Background: a planet carrier comes in two halves, and this is the rear one. Its datum is the face that meets the front half's three posts.

Requirements:
- Support three hardened 4 mm rollers that stand 2.3 mm past the datum, on a 23.4 mm circle, placed within 0.015 mm; 242 N each.
- Fasten to M2.5 threads, 7 mm deep, on the same circle, midway between the rollers.
- Carry a 30 x 37 x 4 bearing, 0.8 to 4.8 mm behind the datum, with up to 1,110 N across it.
- Let the sun gear (7.3 mm tips) pass on the axis, and guide it: the rotor's magnets start to pull sideways 10.1 mm before home, when the sun's front end is still 2.6 mm behind the datum.
- A 7 mm rotor nose then turns in the opening, which must hold grease back.
- A rotor disc turns 6.2 mm behind the datum.
- Yearly need: 5,000.

Three rollers must enter at once, and any rear half should fit any front half. So the sockets are reamed to 4.03 mm, and lie in the same 0.015 mm zone as the rollers. They are 2.4 mm deep, which leaves the rollers 0.1 mm of room at the end.

A closer slip fit would be too tight for every pair of halves to fit. The rollers can all lie 0.0075 mm outward and the sockets 0.0075 mm inward, which no shift of the rear half cures. That takes 0.03 mm of play on the diameter, and 4.01 mm would give a 4 mm roller only 0.01 mm.

Retaining compound in the sockets takes up the play at assembly, so that the rollers stay supported at this end. It goes thinly on the sockets' walls, not on the rollers, which then push any surplus inward, away from the planets. A fixture holds both halves on one axis until it sets, as the play could otherwise leave the bearing's journal 0.015 mm off centre.

The part is a 4.8 mm disc of 7075, turned from bar and then drilled and reamed. An 0.8 mm collar of 32 mm stops the bearing's inner ring, which is pressed on the 30 mm journal. The M2.5 heads sink 2.7 mm into the back, so nothing stands out toward the rotor disc; 2.1 mm of metal stays under them.

The bore is 7.6 mm. It guides the sun's tips with 0.15 mm all round before the magnets take hold, and afterwards leaves a 0.3 mm ring round the nose as a gap seal. A 0.5 mm chamfer at the rear leads the sun in.

The part in CadQuery (millimetres):

```python
"""Rear carrier. Closes the carrier, holds the pins' rear ends, and centres the rotor on its way in; z = 0 lies on the posts."""

import math
import cadquery as cq

CLEARANCE = {2: 2.2, 2.5: 2.7, 3: 3.2}  # ISO 273, fine
DRILL_POINT = 140
REAM_STOCK, REAM_PAST = 0.2, 0.6
EDGE, LEAD_IN = 0.2, 0.3
FLANGE_D = 30
POST_ANGLE = 60
CARRIER_BEARING = (FLANGE_D, 37, 4, 32.3, 35)  # 6706-ZZ
SHAFT_FIT = 0.005  # k5: only the inner rings are pressed, which takes about 0.004 of a bearing's radial play
CARRIER_JOURNAL = CARRIER_BEARING[0] + SHAFT_FIT
PLANET_N, PLANET_PCD, PLANET_W = 3, 23.4, 7
SUN_TIP = 7.3
PIN_D = 4
PIN_L = 13.8
PIN_DEPTH = 4
PIN_SLIP = 4.03  # rollers and sockets each lie in a zone of 0.015, which takes 0.03 of play; retaining compound fills it
SHIM_T = 0.2
END_PLAY = 0.1
GEAR_ROOM = PLANET_W + 2 * SHIM_T + END_PLAY
COLLAR_D = 32
TIE_M = 2.5
TIE_PCD = 23.4
TIE_SINK_D = 4.8
TIE_SINK = 2.7
REAR_COLLAR_T, CARRIER_LEAD, PILOT_GAP = 0.8, 0.5, 0.15
CARRIER_BORE = SUN_TIP + 2 * PILOT_GAP  # guides the sun's tips from 11.4 before home; the magnets reach the stator at 10.1
CARRIER_T = REAR_COLLAR_T + CARRIER_BEARING[2]
PIN_SOCKET = PIN_L - PIN_DEPTH - GEAR_ROOM + END_PLAY


def tan(degrees):
    return math.tan(math.radians(degrees))


def point_of(drill):
    return drill / 2 / tan(DRILL_POINT / 2)


def reamed_hole(d, depth, mouth):
    """Reamed to its depth, with the pilot drill's end below."""
    pilot, drilled = round(d - REAM_STOCK, 1), depth + REAM_PAST
    profile = [
        (0, 0), (mouth / 2, 0), (d / 2, (d - mouth) / 2), (d / 2, -depth),
        (pilot / 2, -depth), (pilot / 2, -drilled), (0, -drilled - point_of(pilot))]
    return cq.Workplane("XZ").polyline(profile).close().revolve(360, (0, 0, 0), (0, 1, 0))


collar = cq.Workplane("XY").circle(COLLAR_D / 2).circle(CARRIER_BORE / 2).extrude(-REAR_COLLAR_T)
inner, outer = cq.selectors.RadiusNthSelector(0), cq.selectors.RadiusNthSelector(-1)

carrier = (
    cq.Workplane("XY")
    .circle(CARRIER_JOURNAL / 2)
    .circle(CARRIER_BORE / 2)
    .extrude(-CARRIER_T)
    .union(collar)
    .faces(">Z").edges(inner).chamfer(LEAD_IN)
    .faces(">Z").edges(outer).chamfer(EDGE)
    .faces("<Z").edges(outer).chamfer(LEAD_IN)
    .faces("<Z").edges(inner).chamfer(CARRIER_LEAD)
)

socket = reamed_hole(PIN_SLIP, PIN_SOCKET, PIN_D + 2 * LEAD_IN).val()
sockets = (
    cq.Workplane("XY")
    .polarArray(PLANET_PCD / 2, 0, 360, PLANET_N)
    .eachpoint(lambda loc: socket.moved(loc), True)
)
for tool in sockets.vals():
    carrier = carrier.cut(cq.Workplane(obj=tool))

result = (
    carrier.faces("<Z")
    .workplane(origin=(0, 0, 0))
    .polarArray(TIE_PCD / 2, POST_ANGLE, 360, PLANET_N)
    .cboreHole(CLEARANCE[TIE_M], TIE_SINK_D, TIE_SINK)
)
```
